This frame is the front of a camera's head and holds what lies behind its window. From the head's middle (x), tilt axis (z) and seam with the rear shell (y back, mm), the shell's rim spans x ±49.4, z −11.8 to 71.7; a 1.5 thick window, x ±44.4, z 8 to 69.4, bows at radius 430, 7 ahead of the seam, under a brow 68 wide, 1.2 thick there and 2 on top. Boards with 2.4 holes sit at y 14.7 (41.5, 31.2; −41.5, 27.5; ±27, 60), y 3.5 (±25, 11.5; ±40.2, 38.1) and y 0.4 (±26.5, 50); the shell's 2.9 holes at y 19.7 (±37.5, 54; ±35, 6), each in the floor of a Ø5.5 socket 1 deep that centres the frame's boss. A 72 × 25.4 display (z 28), Ø14 lens (z 49.5), Ø4.6 sensor (z 61) and lamps (x ±13.5, ±19, z 51.5) look out; foam that meets the frame at y −1.7 screens lens and sensor from the lamps, but is open below z 44. A Ø7.9 microphone boot sits at (−24, 1.6), a 20 × 5 speaker's end by the left wall (+x) at z 16.6, y 6.4, its outer face at x 46 and leaning 3.2° outward at the top. Hands press 100 N on top; 60,000 yearly.

One ABS injection moulding carries the head's three boards on its own bosses, so display, lens and lamps line up with their openings through a single piece. The bosses all point backward, and the boards go in from behind, the main board last.

The window lies in a recess 1.7 mm deep, room for the pane and 0.2 mm of black double-sided tape, with 1.8 mm of wall behind it. The display's opening is 73 × 26.4 mm, half a millimetre clear all round. Lens and sensor share one keyhole, and a flat land round it, open below like the foam, gives the foam an even squeeze although the face is bowed.

The top edge rises 2.1 mm above the shell's rim and is notched for the brow, which then lies level with it. Below the window, a band of 2 × 1 mm dimples hides the microphone's 0.9 mm hole. Four ribs grip the speaker's front end without a screw.

The model, in CadQuery:

```python
"""Face frame. x and z are the brief's; y = 0 lies 32.7 behind the seam, so the brief's y is the y here + 32.7."""

import math
import cadquery as cq
from cadquery import Vector

WALL = 1.8
DRAFT = 0.6
SLOPE = math.tan(math.radians(DRAFT))
FIT = 0.1
RIB = 1.4
LEAD_IN = 0.3
SMALL = dict(d=2.2, pilot=1.7, clear=2.4, boss=4.6, well=4.7)
LARGE = dict(d=2.6, pilot=2.05, clear=2.9, boss=5.4, well=5.4)
FACE_Y, FACE_Z, FACE_R = -39.7, 31, 430
SEAM_Y, BACK_Y, HEAD_EDGE = -32.7, 35.6, 3
SIDE_R, ARCH_R = 230, 400
FRAME = (49.6, -12, 73.8, 15.2, 15.2)
FRAME_ROOM = (47.7, -10.1, 70.2, 13.3, 14)
SHELL = {SEAM_Y: (49.4, -11.8, 71.7, 15.5, 18), -10: (49.1, -11.3, 70, 15.3, 16.3), 13: (48.8, -9.7, 68.2, 14, 14.6), BACK_Y: (48.5, -3.6, 66.5, 10, 12.9)}
WINDOW, WINDOW_Z, WINDOW_T = (44.4, -7, 69.4, 8.5, 8.5), 8, 1.5
TAPE_T = 0.2
BROW_W = 68
BAND_Z, BAND_PITCH, DIMPLE, DIMPLE_DEPTH = 6.4, (3, 1.6), (2, 1), 0.6
BAND_ROWS = [(1.5, 43.5), (0, 42), (1.5, 43.5), (0, 42), (1.5, 40.5), (18, 39), (19.5, 37.5), (21, 36), (22.5, 31.5)]  # first and last x of each half row
GRILLE_Y = -6.3
HEAD_SCREWS = [(37.5, 54), (-37.5, 54), (35, 6), (-35, 6)]
HEAD_POST_Y = -13
LENS_Z = 49.5
LENS_D = 14
SENSOR_Z = 61
SENSOR, SLEEVE = (3, 5.6), (4.6, 6)  # the light sensor and its black sleeve, across and long
SIGHT_PLAY = 0.4  # a side, round what stands on a board and enters the face
DISPLAY_Z, DISPLAY = 28, (72, 25.4, 8)  # 0.8 inch four-digit LED display
LED_X, LED_Z, LED_WINDOW = (13.5, 19), 51.5, (11, 6)
FOAM_D = 21
FOAM_LOBE = 11.4
FOAM_GAP = 2.1
FOAM_Z = 44
MIC_AT = (-24, 1.6)
MIC_BOOT = 7.6
MIC_Y = -36
SPEAKER_AT = (GRILLE_Y, 16.6)
SPEAKER_BOX = (20, 40, 5)
GASKET_T = 1.5
SPEAKER_WALL, SPEAKER_LEAN, SPEAKER_TURN, SQUEEZE = 46.9, 3.2, 0.7, 0.25  # its foam gasket is squeezed by so much in the middle, and by 39% where the wall bows in
CRADLE_L, CRADLE_HOOK, CRADLE_GUIDE = 6, (38.2, 4), 42.8  # its grip on each end; the hooks' inner x and half pitch, and the guides' inner x
MAIN_Y = -18
CLOCK_Y = -29.2
INFRARED_Y = -32.3
MAIN_SCREWS = [(41.5, 31.2), (-41.5, 27.5), (27, 60), (-27, 60)]
CLOCK_SCREWS = [(side * x, z) for x, z in ((25, 11.5), (40.2, 38.1)) for side in (1, -1)]
INFRARED_SCREWS = [(26.5, 50), (-26.5, 50)]
FAR = 200


def across(y):
    """The plane through y on which a sketch's x and y are x and z; it looks forward."""
    return cq.Workplane("XZ", origin=(0, y, 0))


SPEAKER_SEAT = (
    cq.Location((SPEAKER_WALL, *SPEAKER_AT))
    * cq.Location((0, 0, 0), (0, 1, 0), SPEAKER_LEAN)
    * cq.Location((0, 0, 0), (0, 0, 1), SPEAKER_TURN)
    * cq.Location((0, 0, 0), (0, 1, 0), 90)
    * cq.Location((0, 0, -GASKET_T * (1 - SQUEEZE)))
)


def rod(start, end, d, d_end=None):
    start, way = Vector(start), Vector(end) - Vector(start)
    if d_end:
        return cq.Solid.makeCone(d / 2, d_end / 2, way.Length, start, way)
    return cq.Solid.makeCylinder(d / 2, way.Length, start, way)


def taper(root, tip, d):
    """A drafted round, d across at its tip."""
    return rod(root, tip, d + 2 * SLOPE * (Vector(tip) - Vector(root)).Length, d)


def pilot(mouth, end, screw):
    """The drafted hole that a tapping screw forms its thread in."""
    mouth, end = Vector(mouth), Vector(end)
    d, depth = screw["pilot"] + 0.05, end - mouth
    hole = rod(mouth, end, d, d - 2 * SLOPE * depth.Length)
    return hole.fuse(rod(mouth, mouth + depth.normalized() * (LEAD_IN + 0.1), d + 2 * LEAD_IN, d - 0.2))


def block(origin, w, d, r, height, way=1):
    """A drafted box with round corners that stands on the plane."""
    outline = cq.Sketch().rect(w, d).vertices().fillet(r)
    plane = cq.Plane(origin=origin, xDir=(1, 0, 0), normal=(0, way, 0))
    return cq.Workplane(plane).placeSketch(outline).extrude(height, taper=DRAFT)


def section(y, sizes, inset=0):
    """The head's outline at y: four bowed sides and four round corners."""
    half, low, top, r_low, r_top = (v + way * inset for v, way in zip(sizes, (-1, 1, -1, -1, -1)))
    side, arch, middle = SIDE_R - inset, ARCH_R - inset, (low + top) / 2

    def corner(z, way, r):
        a, b = Vector(half - side, middle), Vector(0, z - way * arch)
        d, u = (b - a).Length, (b - a).normalized()
        along = ((side - r) ** 2 - (arch - r) ** 2 + d * d) / (2 * d)
        centre = a + u * along + Vector(-u.y, u.x) * (way * math.sqrt((side - r) ** 2 - along ** 2))
        p, q = (centre - a).normalized(), (centre - b).normalized()
        return [centre + p * r, centre + (p + q).normalized() * r, centre + q * r]

    left = [Vector(0, low), *corner(low, -1, r_low)[::-1], Vector(half, middle), *corner(top, 1, r_top), Vector(0, top)]
    ring = left[1:] + [Vector(-p.x, p.y) for p in left[-2::-1]] + left[1:2]
    outline = across(y).moveTo(ring[0].x, ring[0].y)
    for k in range(0, 16, 2):
        outline = outline.threePointArc(ring[k + 1], ring[k + 2])
    return outline.close()


def head(sizes):
    """The drafted body that reaches forward from the seam."""
    wires = [section(SEAM_Y, sizes).val(), section(SEAM_Y - 10, sizes, 0.2).val()]
    return cq.Workplane(obj=cq.Solid.makeLoft(wires, True))


def behind_face(depth):
    """All that lies deeper than depth behind the bowed face."""
    return cq.Workplane("YZ", origin=(-FAR / 2, FACE_Y + FACE_R, FACE_Z)).circle(FACE_R - depth).extrude(FAR)


def above(z):
    """All that lies above z."""
    return cq.Workplane(origin=(0, 0, z)).box(FAR, FAR, FAR, centered=(True, True, False))


def face_y(z, depth=0):
    return FACE_Y + FACE_R - math.sqrt((FACE_R - depth) ** 2 - (z - FACE_Z) ** 2)


def speaker_cradle(end, root, outer):
    """Takes one end of the speaker, the rear (1) or the front (-1): two ribs hook behind it and press it on the wall, and one lies above and one below it.
    They stand on the wall at y = root, and reach out to x = outer.."""
    (high, long, thick), (y, z) = SPEAKER_BOX, SPEAKER_AT
    reach = abs(root - y) - long / 2 + CRADLE_L
    ribs = [(inner, z + side * rise, t) for inner, rise, t in ((*CRADLE_HOOK, RIB), (CRADLE_GUIDE, high / 2 + 0.8, WALL)) for side in (1, -1)]
    cradle = cq.Workplane()
    for inner, level, t in ribs:
        cradle = cradle.union(block(((inner + outer) / 2, root, level), outer - inner, t + reach * SLOPE, 0.2, reach, -end))
    rooms = []
    for along, more in ((-FIT, 0), (CRADLE_L - 2, FIT), (CRADLE_L + 1, 1)):  # the last stretch is the lead-in
        place = SPEAKER_SEAT * cq.Location((0, end * (long / 2 - along), 0), (1, 0, 0), 90)
        room = cq.Workplane().rect(high + 2 * FIT + min(2 * more, 0.6), 2 * (thick + more))
        rooms.append(room.val().moved(place))
    return cradle.cut(cq.Solid.makeLoft(rooms, True))


def window_shape(more=0):
    return section(FACE_Y - 2, WINDOW, -more).extrude(-10).intersect(above(WINDOW_Z - more))


def foam_outline(y):
    """Round the lens and the light sensor, and cut off above the display."""
    r, lobe = FOAM_D / 2, FOAM_LOBE / 2
    rise = (r - lobe) / (SENSOR_Z - LENS_Z)
    run = math.sqrt(1 - rise ** 2)
    foot = math.sqrt(r ** 2 - (LENS_Z - FOAM_Z) ** 2)
    return (
        across(y)
        .moveTo(-foot, FOAM_Z)
        .lineTo(foot, FOAM_Z)
        .threePointArc((r, LENS_Z), (r * run, LENS_Z + r * rise))
        .lineTo(lobe * run, SENSOR_Z + lobe * rise)
        .threePointArc((0, SENSOR_Z + lobe), (-lobe * run, SENSOR_Z + lobe * rise))
        .lineTo(-r * run, LENS_Z + r * rise)
        .threePointArc((-r, LENS_Z), (-foot, FOAM_Z))
        .close()
    )


def under_crown(rise, fall, half=FAR / 4):
    """All that lies under the arch of the shell's top, raised by rise."""
    front = FACE_Y - 25
    top = SHELL[SEAM_Y][2] + rise + (SEAM_Y - front) * fall
    shoulder = top - ARCH_R + math.sqrt(ARCH_R ** 2 - half ** 2)
    outline = (
        across(front)
        .moveTo(-half, top - 60)
        .lineTo(half, top - 60)
        .lineTo(half, shoulder)
        .threePointArc((0, top), (-half, shoulder))
        .close()
    )
    return cq.Solid.extrudeLinear(outline.val(), [], Vector(0, 120, -120 * fall))


recess = WINDOW_T + TAPE_T
plate = recess + WALL

frame = head(FRAME).intersect(behind_face(0)).faces("<Y").edges().fillet(HEAD_EDGE)

# hollow behind the window and behind the band
room = head(FRAME_ROOM).intersect(behind_face(WALL + 0.2))
frame = frame.cut(room.cut(above(WINDOW_Z - WALL).cut(behind_face(plate))))

# recess for the window
frame = frame.cut(window_shape(FIT).cut(behind_face(recess)))

# notch for the brow
notch = cq.Workplane(origin=(0, SEAM_Y, FRAME[2])).box(BROW_W + 2 * FIT, 20, 10)
frame = frame.cut(notch.cut(under_crown(-FIT, fall=-0.02)))

# flat land for the foam ring
frame = frame.union(foam_outline(INFRARED_Y - FOAM_GAP).extrude(1.6))

# opening for the display
play = SIGHT_PLAY + FIT
frame = frame.cut(across(SEAM_Y).center(0, DISPLAY_Z).rect(DISPLAY[0] + 2 * play, DISPLAY[1] + 2 * play).extrude(10))

# one opening round the lens and the light sensor's sleeve
for z, d in ((LENS_Z, LENS_D), (SENSOR_Z, SLEEVE[0])):
    frame = frame.cut(across(SEAM_Y).center(0, z).circle(d / 2 + SIGHT_PLAY + 2 * FIT).extrude(10))
frame = frame.cut(across(SEAM_Y).center(0, (LENS_Z + SENSOR_Z) / 2).rect(SENSOR[0], SENSOR_Z - LENS_Z).extrude(10))

# the infrared LEDs shine through these, and on through window and brow
led_windows = (
    across(SEAM_Y)
    .pushPoints([(side * (sum(LED_X) / 2 + 0.6), LED_Z) for side in (1, -1)])
    .rect(*LED_WINDOW)
    .extrude(10)
    .edges("|Y")
    .fillet(1.5)
)
frame = frame.cut(led_windows)

root, (x, z) = face_y(SPEAKER_AT[1], WALL + 0.5), MAIN_SCREWS[0]
frame = frame.union(speaker_cradle(-1, root, SPEAKER_WALL - 1.6))
frame = frame.union(block((x + 1.2, root, z - 2), 2.4, 3.6, 0.3, MAIN_Y - 3 - root))  # ties the cradle to the boss above it

for places, y, screw in ((HEAD_SCREWS, HEAD_POST_Y, LARGE), (MAIN_SCREWS, MAIN_Y, SMALL), (CLOCK_SCREWS, CLOCK_Y, SMALL), (INFRARED_SCREWS, INFRARED_Y, SMALL)):
    for x, z in places:
        frame = frame.union(taper((x, face_y(z, WALL - 0.05), z), (x, y, z), screw["boss"]))
        depth = plate if y > INFRARED_Y else recess - 0.2  # the short bosses are cored through, under the window's tape
        frame = frame.cut(pilot((x, y, z), (x, face_y(z, depth), z), screw))

# microphone pocket
mic_x, mic_z = MIC_AT
mouth, floor = (mic_x, MIC_Y + 3, mic_z), (mic_x, MIC_Y, mic_z)
frame = (
    frame.union(taper((mic_x, face_y(mic_z, 1.5), mic_z), mouth, MIC_BOOT + 2.2))
    .cut(rod(mouth, floor, MIC_BOOT))
    .cut(rod(mouth, (mic_x, MIC_Y + 3 - LEAD_IN, mic_z), MIC_BOOT + 2 * LEAD_IN, MIC_BOOT))
    .cut(rod(floor, (mic_x, FACE_Y, mic_z), DIMPLE[1] - 0.1))
)

# the dotted band
dots = []
for row, (first, last) in enumerate(BAND_ROWS):
    xs = {side * (first + k * BAND_PITCH[0]) for k in range(round((last - first) / BAND_PITCH[0]) + 1) for side in (1, -1)}
    dots += [(x, BAND_Z - row * BAND_PITCH[1]) for x in sorted(xs)]
dimples = across(FACE_Y).pushPoints(dots).slot2D(*DIMPLE).extrude(-4).cut(behind_face(DIMPLE_DEPTH))
frame = frame.cut(dimples)

result = frame
```
